Your part holds a pair of taper roller bearings in an aluminium gear housing. The pair carries a hypoid pinion that pushes along its axis with about 6 kN at worst, by estimate, in either direction.

All sizes are from the pinion's axis. The bearings' outer rings are 47 mm across and stand 0.2 mm out of their bore. At the exposed face the ring's metal begins at 21 mm radius; inside that, the rollers and inner ring turn and come 4.75 mm out past the outer ring. The bore opens into the floor of a square pocket, 53 mm wide with 10 mm corner radii. The floor is solid round the bore and at least 16 mm deep for threads. A gear runs above, so keep the part thin. It lies in oil. We need 1,500 a year.

The plate must press on a narrow ring, between the turning rollers at 21 mm radius and the outer edge at 23.5 mm. A 43 mm hole clears the rollers by 0.5 mm and leaves 2 mm of contact all round.

The pocket's corners are the only places for screws. Four M4 sit at ±19.5 mm, 27.6 mm from the axis, so the plate reaches only about 5 mm from screw to bearing ring. Four screws share 6 kN, 1.5 kN each. Because the rings stand 0.2 mm proud, the screws clamp them first. Tightened fully, to some 6.5 kN each, they also dish the plate until its corners rest on the pocket's floor. Each screw then lies 4.1 mm from the rings' edge and 5.4 mm from the plate's corner, so the rings keep about 57% of the clamping: 15 kN in all, against 6 kN.

S355, 4 mm thick, is stiff over that short reach, but not along the sides, where the hole leaves strips only 4.7 mm wide. Two of them, with 25 mm³ together, carry the pull of two screws on a lever of 2.9 mm, and begin to yield at about 1.5 kN a screw. So the plate takes a slight set when it is tightened, and relies on its corners' rest on the floor. The outline is 52.4 mm square with 9.7 mm corners, 0.3 mm clear of the pocket on each side. It is flat, so laser cutting makes it whole; tumbling removes burrs that would end up in the oil. It needs no coating there.

The model, in FreeCAD:

```python
"""J4 thrust plate."""

import FreeCAD as App
import Part
from FreeCAD import Vector


def grid(us, vs):
    return [(u, v) for u in us for v in vs]


J4_ROOM = 26.5
THRUST_T, J4_THRUST_SCREWS = 4, grid((-19.5, 19.5), (-19.5, 19.5))

half = J4_ROOM - 0.3
plate = Part.makeBox(2 * half, 2 * half, THRUST_T, Vector(-half, -half, 0))
corners = [e for e in plate.Edges if e.BoundBox.ZLength > THRUST_T / 2]
plate = plate.makeFillet(9.7, corners)

holes = [Part.makeCylinder(43 / 2, THRUST_T + 2, Vector(0, 0, -1))]
holes += [Part.makeCylinder(4.3 / 2, THRUST_T + 2, Vector(u, v, -1)) for u, v in J4_THRUST_SCREWS]

result = plate.cut(holes)
Part.show(result)
```
